- Sits inside the thin steel cup of a strain wave gear and clamps the cup's boss to the output bearing.
- Also holds the seal that keeps grease out of the hollow motor shaft.
- Datum: the boss's inner face, Z = 0, on the gear's axis.
- Boss 32 mm across; the thin diaphragm starts outside it, 1.3 mm below the face, and flexes on every turn.
- A 15.98 mm spigot stands 1.5 mm above the face.
- Eight M5 x 12 screws on a 24 mm circle come from below and reach 6.8 mm above the face.
- Seal 30 mm outside, 6 mm wide, on a 13 mm shaft whose end is at Z = 7.7.
- The wave generator starts at Z = 16.5; the cup is 50 mm inside.
- Transmits 80 N m at peak. 3,000 a year.

One threaded ring serves all eight screws, so no loose nuts have to be held inside the cup. It is turned from C45, whose threads stand full M5 preload in a short length. At 9 kN each the boss carries 8 x 9,000 x 0.15 x 0.012 = 130 N m by friction, against 80.

The tapped part is 7 mm thick, just over the 6.8 mm that the screws reach. But a screw at its upper limit of 12.35 mm reaches 7.15 mm, 0.15 mm into the seal's pocket. So the seal must be pressed in only to 0.3 mm above the pocket's floor; it then stands 0.3 mm out of the ring, still 3.2 mm short of the wave generator. The tapped part's 16.04 mm bore centres on the spigot.

Above it the ring continues for 6 mm as a 30 mm pocket with a 1.5 mm wall, which takes the seal. The whole ring is 13 mm high, 3.5 mm short of the wave generator. The pocket's floor clears the shaft's end by 0.7 mm.

The outside is 33 mm. Its lower edge is rounded 0.8 mm, so no sharp corner faces the flexing diaphragm.

The part in build123d (millimetres):

```python
"""Large clamp ring. Its foot, on the boss's inner face (the brief's Z = 0), is at Z = -47 here."""

import math
from dataclasses import dataclass
from build123d import *

SLIP = 0.02
LEAD = 0.4  # lead-in chamfers
PITCH = {2: 0.4, 2.5: 0.45, 3: 0.5, 4: 0.7, 5: 0.8, 6: 1}
HEAD = {2: 3.8, 2.5: 4.5, 3: 5.5, 4: 7, 5: 8.5, 6: 10}
KEY = {2: 1.5, 2.5: 2, 3: 2.5, 4: 3, 5: 4, 6: 5}
BEARING_WIDTH = 5
SEAL_WIDTH = 3
BEARING_PLATE = 2
PLATE_NOSE = 1
WAVE_GAP = 1
RING_GROOVE = 0.7
BRAKE_PLATE = 3.04
BOARD_PILLAR = 12


@dataclass(frozen=True)
class JointSize:
    """One size of joint. Z runs from the output to the cap, with 0 where the branch (+X) leaves."""
    name: str
    # the skin
    r: float
    belly: float
    top_r: float
    top: float
    edge: float
    dish: float
    seam: float
    slant: float
    branch: float
    blend: float
    out: float
    rim: float
    band: float
    lip_r: float
    lip: float
    pillar_circle: float
    # flanges and housing
    screw: float
    screw_length: float
    screw_circle: float
    dowel: float
    pilot_r: float
    pilot: float
    cord: float
    groove: float
    hub_screw: float
    hub_screw_length: float
    hub_circle: float
    arm_r: float
    arm_screw: float
    arm_screw_length: float
    front_bore: float
    rear_bore: float
    web: float
    web_circle: float
    web_screw_length: float
    board_r: float
    lead_r: float
    wire: float
    core_pins: tuple
    # the catalogue's cup-type strain wave set (CSG-14-2A, CSG-20-2A)
    gear_size: int
    gear_r: float
    gear_length: float
    gear_circle: float
    gear_screws: int
    spline: float
    spline_pilot_r: float
    spline_pilot: float
    boss_r: float
    boss: float
    boss_bore_r: float
    boss_circle: float
    boss_screws: int
    boss_screw: float
    # output bearing, clamp ring and motor
    gear_screw_kind: str
    gear_screw_length: float
    boss_screw_length: float
    race_r: float
    race: float
    raceway: float
    clamp_r: float
    clamp: float
    snout_seal_r: float
    snout_seal: float
    flange_r: float
    case_r: float
    case_flange: float
    stator_r: float
    stator: float
    stator_gap: float
    stack: float
    slots: int
    poles: int
    rotor_r: float
    rotor_bore: float

    def __post_init__(self):
        z = {"z_front": -self.out + self.rim + self.band, "z_race": -self.out + self.rim}
        z["z_lift"] = -self.out + self.screw_length + self.screw + 0.5  # the output screws' heads rise so far, clear of their threads
        z["z_cup"] = z["z_race"] + self.race
        z["z_clamp"] = z["z_cup"] + self.boss
        z["z_snout"] = z["z_clamp"] + self.clamp
        z["z_gear"] = z["z_cup"] + self.gear_length
        z["z_spline"] = z["z_gear"] - self.spline
        z["z_case"] = z["z_gear"] + BEARING_PLATE
        z["z_web"] = z["z_case"] + self.case_flange
        z["z_bearing"] = z["z_gear"] - PLATE_NOSE + SEAL_WIDTH + WAVE_GAP
        z["z_stator"] = z["z_bearing"] + BEARING_WIDTH + self.stator_gap
        z["z_stack"] = z["z_stator"] + (self.stator - self.stack) / 2
        z["z_wall"] = z["z_stator"] + self.stator + 1
        z["z_rear"] = z["z_wall"] + 1
        z["z_ring"] = z["z_rear"] + BEARING_WIDTH
        z["z_end"] = z["z_ring"] + RING_GROOVE + 1
        z["z_hub"] = z["z_end"] + 0.5
        z["z_guard"] = z["z_hub"] + 6.3
        z["z_plate"] = z["z_guard"] + 0.5
        z["z_deck"] = z["z_plate"] + BRAKE_PLATE
        z["z_board"] = z["z_deck"] + BOARD_PILLAR
        z["cup_r"] = round(self.gear_size * 1.27, 1)  # a gear's size is its pitch diameter in tenths of an inch
        z["mouth_r"] = self.screw_circle + HEAD[self.screw] / 2 + 0.25
        z["key_way_r"] = self.screw_circle - 0.6 * KEY[self.screw]  # the inner side of a hexagon key in an output screw
        self.__dict__.update(z)


LARGE = JointSize(
    "Large", r=45, belly=47, top_r=45.3, top=60, edge=5.5, dish=1.5, seam=42.5, slant=7, branch=50, blend=2.5,
    out=65, rim=5, band=8, lip_r=43.8, lip=3, pillar_circle=39,
    screw=4, screw_length=12, screw_circle=38.5, dowel=3, pilot_r=35, pilot=4.5, cord=1.5, groove=2,
    hub_screw=4, hub_screw_length=12, hub_circle=20, arm_r=40.5, arm_screw=3, arm_screw_length=10,
    front_bore=42, rear_bore=43.8, web=5, web_circle=34, web_screw_length=12, board_r=41.5, lead_r=33, wire=1.7,
    core_pins=((-54, 10), (-42, 14), (-31, 21), (-14, 22), (-3, 27), (14, 22), (31, 16), (42, 11), (54, 8)),
    gear_size=20, gear_r=35, gear_length=29, gear_circle=31, gear_screws=16, spline=7.5, spline_pilot_r=27, spline_pilot=3,
    boss_r=16, boss=3, boss_bore_r=8, boss_circle=12, boss_screws=8, boss_screw=5,
    gear_screw_kind="Screw", gear_screw_length=45, boss_screw_length=12, race_r=25.7, race=10, raceway=2.8, clamp_r=16.5, clamp=7, snout_seal_r=15, snout_seal=6,
    flange_r=38, case_r=30, case_flange=12, stator_r=27.5, stator=31, stator_gap=-1, stack=25, slots=18, poles=16, rotor_r=16.5, rotor_bore=11)
FLIP = Rot(X=180)


def outline(corners, plane=Plane.XZ):
    """A sketch through corners (u, v), (u, v, chamfer) or (u, v, 0, fillet radius)."""
    with BuildSketch(plane) as sketch:
        with BuildLine():
            Polyline([c[:2] for c in corners], close=True)
        make_face()
        for corner in corners:
            if len(corner) > 2:
                vertex = sketch.vertices().sort_by_distance((*corner[:2], 0))[0]
                fillet(vertex, corner[3]) if len(corner) > 3 else chamfer(vertex, corner[2])
    return sketch.sketch


def polar(r, angle):
    return r * math.cos(math.radians(angle)), r * math.sin(math.radians(angle))


def spaced(count, first=0):
    return [first + 360 * k / count for k in range(count)]


def around(r, z, angles, below=False):
    """Places on a circle that look along +Z, or along -Z."""
    return [Pos(*polar(r, a), z) * (FLIP if below else Location()) for a in angles]


@dataclass
class Holes:
    """Like holes; each place looks out of the work. Kinds: drill, flat (a counterbore), tap, ream."""
    kind: str
    d: float
    depth: float
    places: list
    through: bool = True
    sink: float = 0
    fine: float = 0

    @property
    def pitch(self):
        return self.fine or PITCH[self.d]

    @property
    def drill_d(self):
        return round(self.d - self.pitch, 2) if self.kind == "tap" else round(self.d - 0.2, 1) if self.kind == "ream" else self.d

    @property
    def drill_depth(self):
        return self.depth + (3 * self.pitch if self.kind == "tap" else 1 if self.kind == "ream" else 0)

    def cutter(self):
        r, core = self.d / 2, self.drill_d / 2
        mouth = [(0, 1), (self.sink / 2, 1), (self.sink / 2, 0), (r, r - self.sink / 2)] if self.sink else [(0, 0), (r, 0)]
        if self.through or self.kind == "flat":
            floor = [(0, -self.depth)]
        else:
            floor = [(core, -self.depth), (core, -self.drill_depth), (0, -self.drill_depth - 0.6 * core)]
        wire = Wire.make_polygon([(u, 0, v) for u, v in (*mouth, (r, -self.depth), *floor)])
        return Solid.revolve(Face(wire), 360, Axis.Z)


def drill(sets):
    """Cuts these holes in the part that is being built."""
    for holes in sets.values():
        cutter = holes.cutter()
        add([cutter.moved(place) for place in holes.places], mode=Mode.SUBTRACT)


def boss_screw_places(j, z):
    return around(j.boss_circle, z, spaced(j.boss_screws), True)


def clamp_ring_section(j):
    """The nut ring inside the flexspline's cup, which also holds the snout seal. Its foot is rounded where the diaphragm flexes."""
    bore, top = j.boss_bore_r + SLIP, j.z_snout + j.snout_seal
    return outline([(bore, j.z_clamp, 0.3), (j.clamp_r, j.z_clamp, 0, 0.8), (j.clamp_r, top, 0.2), (j.snout_seal_r, top, LEAD), (j.snout_seal_r, j.z_snout), (bore, j.z_snout)])


def clamp_ring_holes(j):
    return {"boss screws": Holes("tap", j.boss_screw, j.clamp, boss_screw_places(j, j.z_clamp))}


j = LARGE

with BuildPart() as part:
    revolve(clamp_ring_section(j))
    drill(clamp_ring_holes(j))

result = part.part
```
